This part joins a drone's folding arm tube to the fixed half of its hinge. Datum: the arm's axis at the split; x outward, y toward the folding side.

- Tube: 40 mm outside, starting at x = 24.
- Fixed half: 50 mm thread outside, flat face at x = 0, with a slot 14.2 mm wide (z = -7 to 7.2) and 19 mm deep, open to the folding side. A 5 mm pin crosses the slot at x = -8, y = 17. The face's corner beside the pin is rounded by 8 mm.
- Fold: 121°, stopping there; a folded arm must stay put.
- Locking nut: bore 48 mm up to x = 21, then 45.4 mm up to x = 35.5. Its step pulls this part against the face. Opened, it slides 34 mm outward and must stop.
- A 15 mm plug and its leads pass through.
- Load: 220 N across the arm at x = 460.
- Mist and grit.
- 2,000 a year.

The load gives 101 N·m at the split, and the nut's step holds it on a ledge only 1.1 mm deep. Spread round the ring, the peak pressure is about 54 MPa, on a face that is also rubbed at each locking. Hence 7075-T6, turned at both ends, milled and hard anodised.

The collar is 47.6 mm across and ends at x = 21. Behind it a 45.2 mm barrel takes the tube in a 40.2 mm bore, 68 mm long, for glue and two dowels. The cable bore is 20 mm.

A 14 mm tongue reaches into the slot, with 4 mm of metal round the pin's hole, or 3.2 mm at the flanks, where the turned outside cuts in. A 10.2 mm seat in its side takes disc springs, whose friction holds a folded arm; the seat's rim thins to 0.65 mm there.

On the folding side the face ends at y = 16.7, in a 0.5 mm chamfer. Behind it a hollow of 5.2 mm radius leads into a slope at 30° to the arm's axis, whose line would meet the face at y = 14. A square face would strike the fixed half soon after 90°. A sharp edge, at y = 17.2, would meet the fixed half's thread beside the slot at about 118°, 3° too early. The chamfered edge meets it at 121° and stops the arm there. Two M2.5 screws at x = 71.75 stop the nut.

The part in CadQuery (millimetres):

```python
"""Hinge socket."""

import math
import cadquery as cq

X, Y, Z = cq.Vector(1, 0, 0), cq.Vector(0, 1, 0), cq.Vector(0, 0, 1)
BOTH = (-1, 1)
LEAD_IN = 0.5


def polar(r, degrees):
    return r * math.cos(math.radians(degrees)), r * math.sin(math.radians(degrees))


PIN_X = -8
PIN_Y = 17
PIN_D = 5
PIN_PLAY = 0.1
PIN_BOND = 0.03  # pins in the 7075 pieces slide in and are bonded, so that they leave no hoop stress
LOCK_D = 50
LOCK_TRAVEL = 34
CABLE_BORE = 20
DISC_SEAT = (10.2, 1.45)
CLOCK_D = 3
TUBE_PIN_X = 48
TONGUE_W = 14
TONGUE_R = 6.5
RELIEF_Y, RELIEF_ANGLE, RELIEF_R = 14, 30, 5.2
FACE_END = 16.7  # the face's edge is chamfered from here, so that it meets the fixed half's thread only at the fold's end
TUBE_D = 40
TUBE_SEAT_X = 24
COLLAR_D, COLLAR_L, SOCKET_D, SOCKET_L, SOCKET_THROAT = 47.6, 21, 45.2, 92, 25
SLEEVE_TO = 35.5
STOP_SCREW_D, STOP_HEAD_D = 2.5, 4.5  # their tips peg the bonded tube, and their heads stop the sleeve
STOP_SCREW_X = SLEEVE_TO + LOCK_TRAVEL + STOP_HEAD_D / 2
SOCKET_OUTSIDE = [(SOCKET_L, SOCKET_D / 2 - 1), (SOCKET_L - 1, SOCKET_D / 2), (COLLAR_L, SOCKET_D / 2), (COLLAR_L, COLLAR_D / 2), (PIN_X - TONGUE_R, COLLAR_D / 2)]
SOCKET_INSIDE = [(SOCKET_L, TUBE_D / 2 + 0.6), (SOCKET_L - LEAD_IN, TUBE_D / 2 + 0.1), (TUBE_SEAT_X, TUBE_D / 2 + 0.1), (TUBE_SEAT_X, SOCKET_THROAT / 2), (8, SOCKET_THROAT / 2), (6.5, CABLE_BORE / 2),
                 (PIN_X - TONGUE_R, CABLE_BORE / 2)]


def block(xs, ys, zs):
    size = [abs(b - a) for a, b in (xs, ys, zs)]
    return cq.Workplane("XY").box(*size, centered=False).translate((min(xs), min(ys), min(zs)))


def relief_centre():
    """Of the round between the tongue and the relief's slope."""
    slope, pin = cq.Vector(*polar(1, RELIEF_ANGLE)), cq.Vector(PIN_X, PIN_Y)
    offset_line = Y * RELIEF_Y + Z.cross(slope) * RELIEF_R
    foot = (pin - offset_line).dot(slope)
    return offset_line + slope * (foot + math.sqrt((TONGUE_R + RELIEF_R) ** 2 - ((pin - offset_line).Length ** 2 - foot ** 2)))


def socket_relief():
    """What is cut away round the tongue, and on the side that the arm folds to."""
    slope, pin, start, centre = cq.Vector(*polar(1, RELIEF_ANGLE)), cq.Vector(PIN_X, PIN_Y), Y * RELIEF_Y, relief_centre()
    neck_end, ramp = pin + (centre - pin).normalized() * TONGUE_R, centre - Z.cross(slope) * RELIEF_R
    far = start + slope * 40
    return (
        cq.Workplane("XY")
        .moveTo(PIN_X, PIN_Y - TONGUE_R)
        .threePointArc((pin - X * TONGUE_R), neck_end)
        .threePointArc((centre - Y * RELIEF_R), ramp)
        .lineTo(far.x, far.y)
        .lineTo(far.x, far.y + 10)
        .lineTo(PIN_X - 24, far.y + 10)
        .lineTo(PIN_X - 24, -2)
        .lineTo(PIN_X, -2)
        .close()
        .extrude(LOCK_D / 2, both=True)
    )


part = (
    cq.Workplane("XZ")
    .polyline([*SOCKET_OUTSIDE, *reversed(SOCKET_INSIDE)])
    .close()
    .revolve(360, (0, 0, 0), (1, 0, 0))
)
part = part.cut(block((2 * PIN_X, 0), (-LOCK_D, PIN_Y - TONGUE_R), (-LOCK_D, LOCK_D)))
for z in BOTH:
    part = part.cut(block((2 * PIN_X, 0), (0, LOCK_D), (z * TONGUE_W / 2, z * LOCK_D)))
part = part.cut(socket_relief())

# the chamfer, on both sides of the tongue
chamfer = cq.Workplane("XY").box(2, 1, LOCK_D, centered=(True, False, True)).rotate((0, 0, 0), (0, 0, 1), RELIEF_ANGLE)
for z in BOTH:
    part = part.cut(chamfer.translate((0, FACE_END, z * (TONGUE_W + LOCK_D) / 2)))

# the hinge pin's bore and the disc's seat
seat_d, seat_depth = DISC_SEAT
part = part.cut(cq.Workplane("XY").center(PIN_X, PIN_Y).circle((PIN_D + PIN_PLAY) / 2).extrude(LOCK_D / 2, both=True))
part = part.cut(cq.Workplane("XY", origin=(PIN_X, PIN_Y, TONGUE_W / 2)).circle(seat_d / 2).extrude(-seat_depth))

# stop screws and tube pins, through both walls
for x, d in ((STOP_SCREW_X, STOP_SCREW_D), (TUBE_PIN_X, CLOCK_D + PIN_BOND)):
    part = part.cut(cq.Workplane("XZ").center(x, 0).circle(d / 2).extrude(SOCKET_D, both=True))

result = part
```
